An inflated cloth tube of 63 mm outside radius ends in two flat faces. Each slopes at 33° to the tube's axis, and they meet in a hinge line across the end. Where that line meets the tube's surface, the tube's wall runs out in a point and several seams come together. This part strengthens the point.

- Datum: the hinge line, measured back along the tube.
- The tube is coated sailcloth, 0.5 mm thick, bearing 150 N/mm.
- A band along each sloping edge of the wall, 4 mm measured along the tube, must stay free for an edge tape.
- A tape 8 mm wide is sewn on top, along the tube, from 7 to 108 mm.
- Inside pressure is 3.5 bar.
- The joint moves daily, indoors.
- Ten a year: one for each end of the hinge on five arms.

At 3.5 bar the tube's wall carries 0.35 × 63 = 22 N/mm round it. That is little for whole cloth, but at the tip the wall is narrow and full of needle holes. A second layer of the same 0.5 mm sailcloth doubles it there and stretches as the wall does.

The patch follows the wall's own shape. Its two sides run parallel to the sloping edges and 4 mm behind them, measured along the tube, which leaves the edge tape its band. They meet about 5 mm from the hinge, just before the tape on top begins. The patch ends 51 mm back, where it spans 52° of the tube, or 57 mm. The wall is about 70 mm wide there, so the load passes back into one layer well away from the point.

It is cut on the laser, which seals the edge, and rolled to the 63 mm radius.

The part in build123d (millimetres):

```python
"""Hinge patch."""

import math
from typing import NamedTuple
from build123d import *

CLOTH = 0.5  # coated polyester sailcloth of 150 N/mm, of which the tube's hoop takes 22; stitches and chance wrinkles are left off
SLIT = 0.1  # degrees between the edges of a butt seam, which has a strip behind it
PUNCH_START, PUNCH_REACH = 2, 9  # before and past the inside of a wall


class Chisel(NamedTuple):
    """The end of a link: its radius, the slope of its two faces, and the length of its cuff."""

    radius: float
    bevel: float
    length: float
    welted: bool = False  # whether an opening for sewing lies here; this tube's end has none


ROOT_CHISEL = Chisel(63, 33, 118)
SEAM = 90
RIM_TAPE_WIDTH = 4
HINGE_PATCH, HINGE_PATCH_SPAN = (4, 51), 52  # doubles the tube's wall at each end of the hinge: from and to this far from it


def polar(angle, radius=1):
    return Vector(radius, 0, 0).rotate(Axis.Z, angle)


def around(x, angle, radius):
    """A point beside a link's axis."""
    return Vector(x, radius, 0).rotate(Axis.X, angle)


def radius_at(rows, x):
    x0, r0, x1, r1 = rows
    return r0 + (r1 - r0) * (x - x0) / (x1 - x0)


def lying_on(rows, x, angle, lift=0):
    """A frame on a sleeve: x along the cloth, z out of it."""
    along = around(rows[2], angle, rows[3]) - around(rows[0], angle, rows[1])
    return Location(Plane(around(x, angle, radius_at(rows, x) + lift), x_dir=along, z_dir=along.cross(around(0, angle - 90, 1))))


def punch(frame, diameter):
    return Solid.make_cylinder(diameter / 2, PUNCH_START + PUNCH_REACH, frame.offset(-PUNCH_START))


def chisel_planes(chisel, inset=0, end=Location()):
    """The two faces of a chisel, looking into the link. They stand back from the hinge by the hinge tape."""
    normals = [polar(180 + side * (90 - chisel.bevel)) for side in (1, -1)]
    return [Plane(end * Plane(n * (CLOTH + inset), z_dir=n).location) for n in normals]


def sleeve(rows, seam=SEAM, cuts=(), holes=(), span=360 - SLIT):
    """A flat panel rolled up and butted along its seam, or a strip of it opposite the seam. Holes are (x, angle, diameter)."""
    x0, r0, x1, r1 = rows
    with BuildPart() as piece:
        with BuildSketch(Plane.XY.rotated((seam + 180 - span / 2, 0, 0))):
            Polygon((x0, r0 - CLOTH), (x1, r1 - CLOTH), (x1, r1), (x0, r0), align=None)
        revolve(axis=Axis.X, revolution_arc=span)
        if cuts:
            for plane in cuts:
                split(bisect_by=plane)
            thicken(min(piece.faces().filter_by(GeomType.CYLINDER), key=lambda face: face.radius), -CLOTH, mode=Mode.REPLACE)  # squares the cut edges
        for x, angle, diameter in holes:
            add(punch(Plane(lying_on(rows, x, angle, -1)), diameter), mode=Mode.SUBTRACT)
    return piece.part


def cuff_rows(chisel):
    return (-chisel.length, chisel.radius, 0, chisel.radius)


def layer(rows, start, end, lift):
    """The rows of a panel that lies on a sleeve, or with a negative lift inside it."""
    return (start, radius_at(rows, start) + lift, end, radius_at(rows, end) + lift)


class Overlay(NamedTuple):
    """A strip of cloth that follows a sleeve."""

    rows: tuple
    middle: float
    span: float
    cuts: tuple = ()
    holes: tuple = ()


ON_ROOT_CUFF, ROOT_RIM = layer(cuff_rows(ROOT_CHISEL), -ROOT_CHISEL.length, 0, CLOTH), RIM_TAPE_WIDTH * math.sin(math.radians(ROOT_CHISEL.bevel))
HINGE_DOUBLER = Overlay(layer(ON_ROOT_CUFF, -HINGE_PATCH[1], -HINGE_PATCH[0], 0), SEAM, HINGE_PATCH_SPAN, chisel_planes(ROOT_CHISEL, ROOT_RIM))
strip = HINGE_DOUBLER

result = sleeve(strip.rows, strip.middle - 180, strip.cuts, strip.holes, strip.span)
```
